A pilot's camera sits in a cage at the nose of a small drone. This is the cage's right side wall. Datum: the front pillars' line, x forward; craft centreline, y right; floor, z = 0.

- Pillar: 5 mm, at x = 0, y = 13. The wall may use z = 6 to 31 on it, and must fill that height without play.
- Frame plate: z = 3 to 6, front edge at x = 4.
- Camera: side face at y = 10, M2 thread at x = 11.5, z = 19. It is clamped there by hand after tilting, with a 5 mm washer. It tilts from 16° down to 32° up. The lens reaches x = 30.9 when level and 31.9 when tilted by 18°, and must be guarded.
- Two 4.2 mm cross rods end at y = 10, with M2 threads, at (x, z) = (17.5, 33) and (28, 5).
- Screw heads are 3.8 mm across.
- A 50 g knock puts 4 N on the camera, shared with the opposite wall.
- 120 a year.

The camera needs a wall that stays still, so I print it in PETG rather than a flexible plastic. It stands upright on the printer to keep the pillar's bore round.

The wall is 3.5 mm thick, from y = 10 to 13.5. Its curved nose reaches x = 34.7, nearly 3 mm ahead of the lens at its furthest, with edges rounded to 1.2 mm. Above 28° of upward tilt the rim of the lens barrel passes the curve, by 0.15 mm at most, but the glass stays 1.5 mm inside it. So the lens is not fully guarded there: the curve's middle point, CHEEK_NOSE, must move 1 mm forward to (-80.5, 21), here and in the opposite wall, which leaves the rim 0.4 mm inside at 32°. The lower edge stays 0.6 mm off the floor, and the back edge clears the frame plate by 0.3 mm.

A sleeve of 7.8 mm outside diameter and 25 mm length fills the height on the pillar. Six short ribs at each end of its bore are reamed to 4.95 mm and take up the play.

The rod screws sit in 4.2 mm counterbores, 1 mm deep. At the camera pivot the counterbore is 5.4 mm wide and 1.8 mm deep, for the washer and a spring washer that takes up a little of the plastic's creep. That leaves 1.7 mm of wall beneath.

CAD program (build123d, mm):

```python
"""Cheek right.

The origin lies on the floor at the craft's middle, 45.5 mm behind the front pillars' line.
Here x points aft, so the nose is at -x; y and z are as in the brief.
"""

from build123d import *

STANDOFF_X, STANDOFF_Y = 45.5, 13
STANDOFF_D = 5
PLATE_Z = 3
PLATE_T = 3
DECK = PLATE_Z + PLATE_T
M2_CLEAR = 2.2
BODY_L = 99
EYE_D = 7.8
EYE_BORE = 5.4
EYE_Z = 31
RIBS, RIB_W, RIB_L, RIB_TIGHT = 6, 0.9, 3, 0.05
RIB_BORE = STANDOFF_D - RIB_TIGHT
LEAD_IN = 0.3
SLIDE_PLAY = 0.3  # round and between printed pieces
HOLE_PLAY = 0.2  # printed holes come out small
LOWER_L = EYE_Z - DECK
CHEEK_Y, CHEEK_T, CHEEK_EDGE = 10, 3.5, 1.2
CHEEK_CHIN, CHEEK_NOSE, CHEEK_BROW = (-75, 0.6), (-79.5, 21), (-62, 38)
CHEEK_HEEL_X, CHEEK_BACK_X = -59, -BODY_L / 2 - SLIDE_PLAY
RODS = [(-63, 33), (-73.5, 5)]
HEAD_SINK = 1
M2_HEAD_BORE = 4.2
PIVOT = (-57, 19)  # the camera's clamp screw
WASHER_D, WASHER_T = 5, 0.3  # ISO 7089 M2, between lock washer and cheek
LOCK_T = 0.5
MIN_Z = (Align.CENTER, Align.CENTER, Align.MIN)


def ribbed_bore(length):
    """The room for a standoff: a bore with a band of ribs and a lead-in at each end."""
    crest, mouth = RIB_BORE / 2, EYE_BORE / 2 + LEAD_IN
    with BuildPart() as bore:
        with BuildSketch():
            Circle(EYE_BORE / 2)
            with PolarLocations(EYE_BORE / 2, RIBS):
                Rectangle(EYE_BORE / 2, RIB_W, mode=Mode.SUBTRACT)
            Circle(crest)
        extrude(amount=length)
        if length > 2 * RIB_L:
            with Locations((0, 0, length / 2)):
                Cylinder(EYE_BORE / 2, length - 2 * RIB_L)
        with Locations(Pos(0, 0, 0), Location((0, 0, length), (180, 0, 0))):
            Cone(mouth, mouth - 2 * LEAD_IN, 3 * LEAD_IN, align=MIN_Z)
    return bore.part


shoulder, bore = DECK + LOWER_L, ribbed_bore(LOWER_L)
with BuildPart() as cheek:
    with BuildSketch(Plane.XZ.offset(-CHEEK_Y)):
        with BuildLine():
            ThreePointArc(CHEEK_CHIN, CHEEK_NOSE, CHEEK_BROW)
            Polyline(CHEEK_BROW, (CHEEK_BACK_X - 0.5, shoulder), (-STANDOFF_X, shoulder), (-STANDOFF_X, DECK), (CHEEK_BACK_X, DECK),
                     (CHEEK_BACK_X, PLATE_Z), (CHEEK_HEEL_X, CHEEK_CHIN[1]), CHEEK_CHIN)
        make_face()
    extrude(amount=-CHEEK_T)
    fillet(cheek.edges().filter_by(GeomType.CIRCLE), CHEEK_EDGE)
    with Locations((-STANDOFF_X, STANDOFF_Y, DECK)):
        Cylinder(EYE_D / 2, LOWER_L, align=MIN_Z)
        add(bore, mode=Mode.SUBTRACT)
    for places, sink_d, depth in ((RODS, M2_HEAD_BORE, HEAD_SINK), ([PIVOT], WASHER_D + 0.4, HEAD_SINK + LOCK_T + WASHER_T)):
        with Locations(*[Location((x, CHEEK_Y + CHEEK_T, z), (-90, 0, 0)) for x, z in places]):
            CounterBoreHole((M2_CLEAR + HOLE_PLAY) / 2, sink_d / 2, depth)

result = cheek.part
```
